A small case on the side of a dispensing robot houses a heater controller and its relay at 220 V. It is split down the middle lengthwise; the inner half is screwed to the machine, and this is the outer half, which comes off for wiring. The case is 56 mm wide, 110 high and 176 long between two flat end plates, which alone hold the halves together by M3 screws 4.5 mm in from each outer edge. The controller's clamp frame, 47.8 mm square, sits on the case's middle plane, centred 21 mm below mid-height. The half must be earthed through its end screws, on toothed washers. Indoor air, knocks from elbows. 300 are wanted a year, and the inner half is still to be designed.

The shape is constant along its length, so I extrude it in 6063, saw it to 176 mm and tap the ends. The section is the same above and below mid-height. The same bar turned end for end can therefore make the inner half too, and one die serves both.

Walls are 2.5 mm. That leaves 25.5 mm from seam to wall, and the controller's clamp frame needs 23.9. The outer corners are filled to 8.5 mm for the M3 threads, 7.5 mm deep in each end. The lower filling starts 46.5 mm below the middle, 1.6 mm under the clamp frame.

The threads are bare metal, so a screw on a toothed washer earths the half with no lead of its own. With two screws out at each end, it lifts off sideways and the wiring is open. Seven shallow grooves run along the outside.

CAD program (FreeCAD, mm):

```python
"""Box lid."""

import math
import FreeCAD as App
import Part
from FreeCAD import Vector

PITCH = {3: 0.5, 4: 0.7, 5: 0.8, 6: 1}
GROOVE_W = 2
GROOVE_DEEP = 0.7
BOX_W = 56
BOX_H = 110
BOX_L = 176
BOX_WALL = 2.5
BOX_BOSS = 8.5
BOX_SCREW_IN = 4.5
BOX_GROOVES = (-42, -28, -14, 0, 14, 28, 42)
Y = Vector(0, 1, 0)
SIDES = (-1, 1)


def grid(a, b):
    return [(i * a / 2, j * b / 2) for i in SIDES for j in SIDES]


def outline(points, r=0.0):
    """A face in the XZ plane through points (x, z) or (x, z, radius); r rounds the corners that name no radius."""
    corners = [Vector(p[0], 0, p[1]) for p in points]
    bends = []
    for i, corner in enumerate(corners):
        radius = points[i][2] if len(points[i]) > 2 else r
        if not radius:
            bends.append((corner,))
            continue
        a = (corners[i - 1] - corner).normalize()
        b = (corners[(i + 1) % len(corners)] - corner).normalize()
        angle = a.getAngle(b) / 2
        start = corner + a * (radius / math.tan(angle))
        middle = corner + (a + b).normalize() * (radius / math.sin(angle) - radius)
        end = corner + b * (radius / math.tan(angle))
        bends.append((start, middle, end))
    edges = []
    for i, bend in enumerate(bends):
        edges.append(Part.LineSegment(bends[i - 1][-1], bend[0]).toShape())
        if len(bend) == 3:
            edges.append(Part.Arc(*bend).toShape())
    return Part.Face(Part.Wire(edges))


def drill(shape, places, d, depth):
    """Each place is a point and the way out of the work."""
    for point, way in places:
        shape = shape.cut(Part.makeCylinder(d / 2, depth, point, way * -1))
    return shape


def tap(shape, places, m, depth):
    """Blind ISO metric thread, drilled three pitches deeper."""
    shape = drill(shape, places, m, depth)
    return drill(shape, places, m - PITCH[m], depth + 3 * PITCH[m])


def grooves(line, places, way):
    """The corners of shallow grooves in the wall x = line, in the order of places; way points into the metal."""
    step = math.copysign(GROOVE_W / 2, places[-1] - places[0])
    return [p for at in places for p in ((line, at - step, 0), (line + way * GROOVE_DEEP, at - step / 2, 0), (line + way * GROOVE_DEEP, at + step / 2, 0), (line, at + step, 0))]


def box_section(side):
    """One half of the ribbed case; the seam lies on x = 0."""
    half, top = BOX_W / 2, BOX_H / 2
    inside = [(0, top, 0), (0, top - BOX_WALL, 0), (half - BOX_BOSS, top - BOX_WALL), (half - BOX_BOSS, top - BOX_BOSS, 2), (half - BOX_WALL, top - BOX_BOSS)]
    points = [(half, top, 2), *inside, *[(p[0], -p[1], *p[2:]) for p in inside[::-1]], (half, -top, 2), *grooves(half, BOX_GROOVES, -1)]
    return outline([(side * p[0], *p[1:]) for p in points], 0.5)


BOX_SCREWS = grid(BOX_W - 2 * BOX_SCREW_IN, BOX_H - 2 * BOX_SCREW_IN)
side = 1

half = box_section(side).extrude(Y * BOX_L)
half = tap(half, [(Vector(x, y, z), way) for y, way in ((0, Y * -1), (BOX_L, Y)) for x, z in BOX_SCREWS if x * side > 0], 3, 7.5)

result = half
Part.show(result)
```
